- What it does: hangs the jaw case of a hand rivet gun in the lever's fork.
- Datum: the pin's middle, on the case's upright axis.
- Case: a tube whose walls lie 5 to 7 mm from the middle on each side, with 9.2 mm holes.
- Fork: two legs, 7.9 to 9.8 mm from the middle, with 9.2 mm holes.
- Frame: the ends move in open slots and must stay within its outer faces, 12.25 mm from the middle.
- Below: a coil spring, 8 mm outside, pushes up with 10 to 14 N inside the case.
- Broken mandrels, up to 2.95 mm thick, come up the case's axis and must get past.
- The pin must stay in place in use, yet come out for cleaning.
- Load: 4.7 kN upward from the fork to the case, 6.5 kN at times.
- Greased; ends exposed to damp.
- 100,000 needed each year.

A mandrel has to pass through a pin that bears 4.7 kN, so the pin is a full 9 mm thick with a 3.5 mm hole across it. A 5.5 mm funnel leads the mandrel in.

Each side carries 2,350 N over 2.85 mm between case wall and fork leg, a moment of 6.7 N·m. The bored middle has a section modulus of about 16 mm³, so it sees some 400 MPa, with higher peaks at the hole. 42CrMo4 hardened to 48 HRC leaves room for them.

The spring is there anyway, so it also holds the pin. Its end stands in a recess 8.4 mm wide and 2.5 mm deep, and the pin can't slide sideways. A screwdriver slot in one end turns the recess toward the spring, or off it to take the pin out. No clip is needed, and at 24 mm long the pin stays inside the frame's faces.

It is cut and slotted on a header, milled, hardened and plated, then baked at once at about 200 °C, because hydrogen from the plating bath can crack steel as hard as this.

The model, in CadQuery:

```python
"""Cross pin."""

import cadquery as cq

CHAMFER = 0.5
PIN_D, PIN_L = 9, 24
PASSAGE, FUNNEL_D, FUNNEL_ANGLE = 3.5, 5.5, 60  # the spent mandrel's way out
SEAT_D, SEAT_DEPTH = 8.4, 2.5  # the jaw spring's end coils stand in this recess and hold the pin; it comes out for cleaning the jaws
PIN_SLOT_W, PIN_SLOT_DEPTH = 1.2, 1.5  # in the far end, for the screwdriver that turns the recess to the spring or off it

pin = (
    cq.Workplane("XZ")
    .circle(PIN_D / 2)
    .extrude(PIN_L / 2, both=True)
    .edges("%CIRCLE")
    .chamfer(CHAMFER)
)
pin = pin.cut(
    cq.Workplane("XY", origin=(0, 0, -PIN_D / 2)).circle(SEAT_D / 2).extrude(SEAT_DEPTH)
)
pin = (
    pin.copyWorkplane(cq.Workplane("YX", origin=(0, 0, SEAT_DEPTH - PIN_D / 2)))
    .pushPoints([(0, 0)])
    .cskHole(PASSAGE, FUNNEL_D, FUNNEL_ANGLE)
)
pin = pin.cut(
    cq.Workplane("XY", origin=(0, PIN_L / 2, 0)).box(PIN_SLOT_W, 2 * PIN_SLOT_DEPTH, PIN_D)
)

result = pin
```
